- One of four feet under a 55 g toy quadcopter, each below a motor's cup. Datum: the motor's axis, floor at z = 0, X outward.
- Cup: flat underside at z 6, 4.55 mm radius. A bulge of 1.7 mm radius, centred at X -3.7, holds a wire channel that is open below and must be closed.
- Cup's boss: 3 mm across, down to z 3.7. A key 1 mm wide runs from it to X 2.8, down to z 4.8.
- A screw seats on the boss's end: washer 4 mm across and 0.3 thick, head 1.16 high.
- Flat falls from 0.75 m onto hard floors: 0.10 J for each foot. The floor shouldn't be marked.
- Used indoors. 400,000 a year.

Soft landing and an unmarked floor both call for rubber, pressed in a mould that parts at the foot's top face.

The foot is a cone, 9.6 mm across at the cup and tapering to 6.4 mm at the sole, before its edge is rounded by 0.5 mm, so it leaves its mould freely and shows only a thin rim past the cup. A small lobe on the inner side closes the wire channel. The hole fits the boss with 0.05 mm to spare, and a slot for the key keeps the lobe in line.

The screw's recess is 4.2 mm wide and ends at z 3.4. The washer therefore squeezes the rubber by 0.3 mm before it seats on the boss, which holds the foot without crushing it. The head ends 3.7 - 1.46 = 2.2 mm above the sole. In rubber of 60 Shore A, with a shear modulus of about 1.1 MPa, I estimate that this would be used up in a fall of about 0.5 m. That misses the 0.75 m target, and the steel head would strike the floor and could mark it.

Over the same 2.2 mm the energy taken grows with the modulus, and 0.75 / 0.5 = 1.5 times as much is needed. The rubber is therefore specified as 75 Shore A: at about 2.2 MPa it takes twice as much, enough for a fall of about 1 m. From any higher, the steel head strikes the floor and can mark it.

The part in FreeCAD (millimetres):

```python
"""Foot, in rubber of 75 Shore A: at 60, the screw's head would strike the floor in a fall from 0.75 m."""

import math
import FreeCAD as App
import Part
from FreeCAD import Vector

CUP_BOTTOM = 6
LOBE_U, LOBE_R = -3.7, 1.7  # the swelling over the wire channel, hidden under the arm
FOOT_BOSS_D, FOOT_KEY, FOOT_KEY_REACH, FOOT_KEY_BOTTOM = 3, 1, 2.8, 4.8
FLANGE_D = 4
FOOT_TOP_R = 4.8
SOLE_R, FOOT_RECESS_D, FOOT_SCREW_SEAT, FOOT_LOBE_BOTTOM = 3.2, FLANGE_D + 0.2, 3.7, 3.5
FOOT_SQUEEZE = 0.3  # under the screw's washer


def peg(d, root, tip, draft=0.7):
    """A boss or core pin along Z, d across at its tip."""
    length = abs(tip - root)
    root_r = d / 2 + length * math.tan(math.radians(draft))
    return Part.makeCone(root_r, d / 2, length, Vector(0, 0, root), Vector(0, 0, tip - root))


def foot_hollow():
    """The hole for the cup's keyed boss, on whose end the screw seats"""
    boss = peg(FOOT_BOSS_D + 0.05, CUP_BOTTOM, FOOT_SCREW_SEAT - FOOT_SQUEEZE)
    width = FOOT_KEY + 0.1
    key = Part.makeBox(FOOT_KEY_REACH + 0.1, width, CUP_BOTTOM - FOOT_KEY_BOTTOM + 0.1,
                       Vector(0, -width / 2, FOOT_KEY_BOTTOM - 0.1))
    return boss.fuse(key).removeSplitter()


def foot_body():
    """The cone, with a small lobe that closes the cup's wire channel."""
    cone = Part.makeCone(SOLE_R, FOOT_TOP_R, CUP_BOTTOM)
    cone = cone.makeFillet(0.5, [e for e in cone.Edges if e.CenterOfMass.z < 0.01])
    lobe = Part.makeCone(0.3, LOBE_R, CUP_BOTTOM - FOOT_LOBE_BOTTOM, Vector(LOBE_U, 0, FOOT_LOBE_BOTTOM))
    body = cone.fuse(lobe).removeSplitter()
    return body.cut(peg(FOOT_RECESS_D, 0, FOOT_SCREW_SEAT - FOOT_SQUEEZE, draft=1))


result = foot_body().cut(foot_hollow()).removeSplitter()
Part.show(result)
```
